Background: a quadcopter's camera hangs between two upright round columns, and its height is set with the fingers. One piece on each column holds it.

- Columns: 3.5 mm across, smooth aluminium, 24 mm between axes, 26 mm of free height.
- Camera: 8 g, 19 mm wide, with an M2 screw in each side. The screws' common axis lies 6.7 mm behind the columns' axes, and the camera tilts about it.
- A ring guard stands beside each column. Its rim has a radius of 22.1 mm about a point 21.8 mm outboard of the column's axis and 12.2 mm behind it, and its top is 8.9 mm above the column's foot.
- The height must hold in a 10 g landing, 0.4 N on each piece, yet change without tools.
- 10,000 a year, left and right together, with money for one dedicated tool at most.

A rigid clamp would need a screw and a tool for every change of height, so I let the material do the gripping. The piece is a sleeve of 95 Shore A polyurethane (TPU), with a bore of 3.35 mm on the 3.5 mm column. At a modulus of 20 MPa and friction near 1 it should slide at 15 to 17 N, far above 0.4 N. That needs a test, since friction varies.

Half of 24 less 19 leaves 2.5 mm from column axis to camera, so the sleeve is 5 mm across. It clears the guard's rim by 0.3 mm. The heads of the camera's screws don't: beside the rim the ear leaves them about 1 mm, and they need 1.3 mm or more. So with a camera fitted, the screws must stay at least 11 mm above the columns' feet. The 1.8 mm ear is flush with the sleeve on the camera's side, so the camera can tilt past. At 6.2 mm high and with a rounded end, the ear keeps about 2 mm of material round the 2 mm screw hole.

The shape is symmetrical about half height, where the mould parts, with 1 degree of draft each way and a side pin for the hole. Turned over, the same piece fits the other column.

The model, in build123d:

```python
"""Camera clip."""

from functools import cache
from build123d import *

FRONT_POST = (12, -35.0)
DRAFT = 1
POST_D = 3.5
M2 = 2
CLIP_H, CLIP_GRIP, CLIP_LEAD = 6.2, 0.15, 0.3  # drawn unstretched: the bore is CLIP_GRIP under the post, so it slides at about 15 N
CAMERA_W, CAMERA_BACK, CLIP_EAR_T, CLIP_BLEND = 19, 6.7, 1.8, 0.5  # micro camera: 19 wide, M2 side screws
CLIP_D = 2 * FRONT_POST[0] - CAMERA_W  # sleeve and ear are flush inboard, so the camera tilts past the sleeve
CLIP_END, CLIP_CORNER, CLIP_CORNER_R = 9.8, 2.1, 2.2


def corners_of(sketch):
    """The vertices at which the outline of a sketch in work has a kink."""
    ends = [(edge @ k, edge % k) for edge in sketch.edges() for k in (0, 1)]

    def kinked(vertex):
        ways = [way for at, way in ends if (at - Vector(vertex)).length < 1e-5]
        return ways[0].cross(ways[1]).length > 0.02
    return sketch.vertices().filter_by(kinked)


@cache
def make_camera_clip():
    """A soft sleeve that grips a front post, with an ear for the camera's side screw. Turned over, it serves the other side."""
    with BuildPart() as clip:
        with BuildSketch() as plan:
            Circle(CLIP_D / 2)
            with Locations((-CLIP_D / 2, 0)):
                Rectangle(CLIP_EAR_T, CLIP_END, align=(Align.MIN, Align.MIN))
            fillet(corners_of(plan).filter_by(lambda v: v.Y < CLIP_D), CLIP_BLEND)
        extrude(amount=CLIP_H / 2, taper=DRAFT)
        chamfer(clip.edges().group_by(Axis.Z)[-1].sort_by(Axis.Y)[-1], CLIP_CORNER)
        fillet(clip.edges().filter_by(Axis.X).filter_by(lambda e: e.center().Y > CAMERA_BACK and e.center().Z > 0), CLIP_CORNER_R)
        mirror(about=Plane.XY)
        with Locations(Pos(0, 0, CLIP_H / 2), Pos(0, 0, -CLIP_H / 2) * Rot(180, 0, 0)):
            CounterSinkHole((POST_D - CLIP_GRIP) / 2, (POST_D - CLIP_GRIP) / 2 + CLIP_LEAD, CLIP_H / 2, 90)
        with Locations(Plane.YZ * Pos(CAMERA_BACK, 0)):
            Hole(M2 / 2)
    return clip.part


result = make_camera_clip()
```
